A white panel covers the upper left of a humanoid's black chest shell. Positions are x from the midline, y forward of the waist axis and z above the waist joint.

The shell under it is 331 wide and reaches y 148 at z 280, and is 323 wide and reaches y 116 at z 400, with rounded corners.

Neighbours seen from the front, none to be touched:
- padded collar's bed, above: through (85, 314), (119, 326), (139, 351), (147, 384), then straight up;
- chest guard, below: (0, 240), (96, 235), (107, 224), (109, 203);
- rib panel, below: from (113, 207) to (190, 256).

At the side, the shoulder drive comes through a 78 mm hole centred 15 behind the waist axis, z 365.

Fixing: tapping screws, 2.9 × 9.5, into the shell at (45, 272) and (148, 249) from the front, and at y 40, z 426 from the side. At each screw the shell has a round boss, 8 across, that stands 0.5 proud of its surface.

It takes scrapes in falls and is replaced when scarred. Two a year, plus spares.

The panel must follow a shell that curves two ways and wraps round its corner. With two a year and spares, I print it in PA12 powder and paint it white. It is 2.5 mm thick and floats 1 mm above the shell, so that paint and small errors don't make it rock.

The outline keeps at least 2.9 mm from the collar's bed and 4 mm or more from the guard and the rib panel, so a dark joint shows between them. At the side it stops at y 28, 4 mm short of the shoulder's hole.

It touches the shell only at three round feet, 9 mm across, one at each screw. Two screws in front and one at the side hold it round the corner, so it can't come right off at either edge. The side's rear edge is held only near its top, though: its lower end lies about 85 mm from the nearest screw, and can bend outward if it catches in a fall. A fourth screw from the side, at y 40, z 270, would hold it; the shell needs a boss there and the panel a foot and a hole, which aren't drawn yet. The heads are sunk by only 1 mm and stand about 1.4 mm proud, so a scrape can scuff them; I accept that on a panel that is replaced when scarred.

Where the cut meets the curved wall at a flat angle, the rim would run out to a feather edge. There it is cut back to a blunt land, which prints cleanly and doesn't chip.

The part in CadQuery (millimetres):

```python
"""Left chest plate. Forward is -y here, so the brief's y values change sign."""

import math
import cadquery as cq

WALL, PANEL_GAP = 2.5, 1
UNDER = WALL + PANEL_GAP  # a black shell lies this far under its white panels
FEATHER_TRIM = 2  # a panel's rim that is too sharp is cut back so far, to a land
TORSO_SKIN = ((40, -70, 70, -52, 78, 3, 8), (63, -95, 95, -70, 92, 3, 8), (116, -136, 136, -98, 110, 3.3, 8), (170, -160, 160, -122, 126, 3.7, 8),
              (230, -168, 168, -143, 139, 4.2, 8), (280, -169, 169, -152, 143, 4.4, 8), (340, -169, 169, -146, 143, 4.4, 8),
              (400, -165, 165, -120, 142, 4.4, 8), (444, -157, 157, -92, 138, 4.4, 8))
TORSO_TOP = 20
CHEST_PLATE = ((29, 245), (45, 298), (92, 311), (122, 323), (142, 349), (150, 384), (150, 436), (190, 436), (190, 264), (113, 215), (111, 228), (99, 240))
X = cq.Vector(1, 0, 0)
Y = cq.Vector(0, 1, 0)


def running(steps):
    """The distance from the start to each point, over those steps."""
    run = [0]
    for step in steps:
        run.append(run[-1] + step)
    return run


def interval(run, s):
    """The index of the step that holds the distance s."""
    return min(sum(start <= s for start in run), len(run) - 1) - 1


def section(z, x0, x1, y0, y1, n, mid):
    """One row's outline: two super-elliptic arcs that meet on the widest line."""
    x, half, arcs = (x0 + x1) / 2, (x1 - x0) / 2, []
    for depth in (y1 - mid, y0 - mid):
        turns = [k * math.pi / 200 for k in range(201)]
        fine = [cq.Vector(x + half * math.copysign(abs(math.cos(t)) ** (2 / n), math.cos(t)), mid + depth * round(math.sin(t), 12) ** (2 / n), z) for t in turns]
        run = running((b - a).Length for a, b in zip(fine, fine[1:]))
        points = [fine[0]]
        for k in range(1, 12):
            s = run[-1] * k / 12
            i = interval(run, s)
            points.append(fine[i] + (fine[i + 1] - fine[i]) * ((s - run[i]) / (run[i + 1] - run[i])))
        points.append(fine[-1])
        ways = [Y * math.copysign(run[-1] / 12, way * depth) for way in (1, -1)]
        arcs.append(cq.Edge.makeSpline(points, tangents=ways, parameters=[float(k) for k in range(13)], scale=False))
    return cq.Wire.assembleEdges(arcs)


def rounded_end(row, depth):
    """Rows that close an end over that depth, flat with a rounded edge."""
    z, x0, x1, y0, y1, n, mid = row
    rows = []
    for f in (0.12, 0.2, 0.3, 0.4, 0.5, 0.6, 0.7, 0.8, 0.87, 0.93, 0.97, 0.99, 1):
        edge = abs(depth) * (1 - f)
        rows.append((z + depth * (1 - math.sqrt(1 - f * f)), x0 + edge, x1 - edge, y0 + edge, y1 - edge, n, mid))
    return rows


def evened(rows, count):
    """Rows at even steps, on curves that pass through the given ones without overshoot."""
    steps = [math.hypot(b[0] - a[0], max(abs(v - u) for u, v in zip(a[1:5], b[1:5]))) for a, b in zip(rows, rows[1:])]
    rates = [[(v - u) / h for u, v in zip(a, b)] for a, b, h in zip(rows, rows[1:], steps)]
    slopes = [rates[0], *([2 * p * q / (p + q) if p * q > 0 else 0 for p, q in zip(a, b)] for a, b in zip(rates, rates[1:])), rates[-1]]
    starts, even = running(steps), []
    for i in range(count):
        s = i * starts[-1] / (count - 1)
        k = interval(starts, s)
        t, h = (s - starts[k]) / steps[k], steps[k]
        even.append([(1 + 2 * t) * (1 - t) ** 2 * a + t * (1 - t) ** 2 * h * p + t * t * (3 - 2 * t) * b + t * t * (t - 1) * h * q for a, b, p, q in zip(rows[k], rows[k + 1], slopes[k], slopes[k + 1])])
    return even


def torso_skin(inset):
    """The solid through the rows, less the inset all round. The further in, the further it runs past the open bottom."""
    rows = TORSO_SKIN

    def slope(k, i):
        a, b = rows[max(k - 1, 0)], rows[min(k + 1, len(rows) - 1)]
        return (b[i] - a[i]) / (b[0] - a[0])

    laid = [(r[0], *(r[i] + inset * math.hypot(1, slope(k, i)) * (1 if i % 2 else -1) for i in range(1, 5)), *r[5:]) for k, r in enumerate(rows)]
    bottom, *middle, top = laid
    bottom = (bottom[0] - 0.2 * inset, *bottom[1:])
    top = (top[0] - inset, *top[1:])
    laid = [bottom, *middle, *reversed(rounded_end(top, inset - TORSO_TOP))]
    return cq.Solid.makeLoft([section(*row) for row in evened(laid, 24)])


# The panel between two skins, inside its outline
outline = (
    cq.Workplane("XZ", origin=(0, -28, 0))
    .polyline(CHEST_PLATE)
    .close()
    .extrude(172)
    .edges("|Y")
    .fillet(2)
)
panel = outline.intersect(cq.Workplane(obj=torso_skin(0))).cut(cq.Workplane(obj=torso_skin(WALL)))

# A half-round groove cuts back the feather edge beside the neck, at x = 150
rims = panel.edges(cq.selectors.BoxSelector((149, -200, 380), (151, 0, 440), boundingbox=True)).vals()
rim = min((edge for edge in rims if edge.Length() > 40), key=lambda edge: edge.Center().y)
run_out = [rim.positionAt(end) + rim.tangentAt(end) * (way * FEATHER_TRIM) for end, way in ((1, 2), (0, -2))]
path = cq.Workplane("XY").spline([run_out[0], *(rim.positionAt(1 - k / 20) for k in range(21)), run_out[1]])
groove = (
    cq.Workplane(cq.Plane(origin=run_out[0], normal=path.val().tangentAt(0)))
    .circle(FEATHER_TRIM)
    .sweep(path, transition="transformed")
)
panel = panel.cut(groove)

# Feet and counterbored holes for 2.9 mm tapping screws, square to the shell's surface
grip = WALL - PANEL_GAP / 2
shell = torso_skin(UNDER)
front = cq.Workplane(obj=shell).faces("<Y").val()
for point, way in (((45, 0, 272), -Y), ((148, 0, 249), -Y), ((0, -40, 426), X)):
    start = cq.Vector(*point)
    inside = cq.Edge.makeLine(start, start + way * 300).intersect(shell)
    hit = max((v.Center() for v in inside.Vertices()), key=lambda p: p.dot(way))
    normal = front.normalAt(hit)
    spot = cq.Workplane(cq.Plane(origin=hit + normal * WALL, normal=normal))
    foot = spot.workplane(offset=-grip).circle(9 / 2).extrude(grip - 0.4)
    hole = spot.workplane(offset=-grip).circle(3.4 / 2).extrude(grip)
    well = spot.circle(6 / 2).extrude(4)
    panel = panel.union(foot).cut(hole.union(well))

result = panel
```
